Four landing-gear struts meet under the belly of a farm drone, and I need the piece that joins them. They are 15 mm tubes, level, with their axes 10 mm below the flat belly, pointing outward at 30, 150, 210 and 330° from the centre. Each is also held to the belly from radius 80 outward.

In a firm landing each strut brings up to 55 N m of bending in its own vertical plane, and up to 19 N m of twist. Opposite struts bring equal moments, and these should cancel in your piece, not pry at the belly. The tubes will be bonded in.

The payload begins 25 mm below the belly, and its posts stand at (±50, ±50). Leave the belly's drain holes at (0, ±28) uncovered. It gets wet and muddy. Quantity: 200 a year.

The moments must pass from one strut to its opposite through solid metal, so this is one block of 6061-T6. The outline is cut from 20 mm plate, and the four sockets are bored from the ends. With the axes 10 mm below the belly, a 20 mm piece lies flush against it and stays 5 mm above the payload.

Each arm is 20 mm wide and ends at radius 46. The bores are 15.25 mm, which leaves a glue gap of about 0.13 mm round the tube and a wall of 2.4 mm. They stop at radius 17: two such bores 60° apart would run into each other at 7.625 / tan 30° = 13.2 mm. The 14.5 mm drill that goes ahead of them runs 1 mm deeper, with its point at radius 11.65, and leaves 3.4 mm of metal between neighbours.

That leaves 29 mm of socket. Bending of 55 N m on the bored section, with a modulus of about 1,070 mm³, gives 51 MPa. The middle is loaded harder, as both pairs of struts cross there: up to 2 × (55 cos 30° + 19 sin 30°) = 114 N m on a solid waist 24 mm wide and 20 mm high, with a modulus of 1,600 mm³, gives 71 MPa. Both are well below the alloy's yield of about 275 MPa. The twist puts about 2 MPa of shear on the glue. Inner corners have a 3 mm radius. The X shape leaves both drain holes open.

The model, in build123d:

```python
"""Leg cross. Joins the four struts, so that their moments cancel here and not in the belly.
Z counts up from the lower face; the belly lies at Z = 20."""

import math
from build123d import *

LEG_BEARINGS = (30, 150, 210, 330)
LEAD_IN = 0.5
MOUNT_BOSS = 20
CROSS_R, CROSS_FLOOR, CROSS_BORE, CROSS_DRILL, CROSS_CORNER = 46, 17, 15.25, 14.5, 3


def section(*corners):
    """A face through these corners."""
    with BuildSketch() as sketch:
        with BuildLine():
            Polyline(*corners, close=True)
        make_face()
    return sketch.sketch


def turned(*corners):
    """A body of revolution about Z, from corners (radius, height)."""
    with BuildPart() as body:
        with BuildSketch(Plane.XZ):
            add(section(*corners))
        revolve(axis=Axis.Z)
    return body.part


def cross_outline():
    with BuildSketch() as outline:
        for bearing in LEG_BEARINGS[:2]:
            Rectangle(2 * CROSS_R, MOUNT_BOSS, rotation=bearing)
        fillet([v for v in outline.vertices() if math.hypot(v.X, v.Y) < CROSS_R], CROSS_CORNER)
    return outline.sketch


r, drill = CROSS_BORE / 2, CROSS_DRILL / 2
bore = turned((0, CROSS_FLOOR - 1 - 0.6 * drill), (drill, CROSS_FLOOR - 1), (drill, CROSS_FLOOR), (r, CROSS_FLOOR), (r, CROSS_R - LEAD_IN), (r + LEAD_IN, CROSS_R), (0, CROSS_R)).rotate(Axis.Y, 90)
with BuildPart() as cross:
    with BuildSketch():
        add(cross_outline())
    extrude(amount=MOUNT_BOSS)
    with Locations(*[Pos(0, 0, MOUNT_BOSS / 2) * Rot(0, 0, b) for b in LEG_BEARINGS]):
        add(bore, mode=Mode.SUBTRACT)

result = cross.part
```
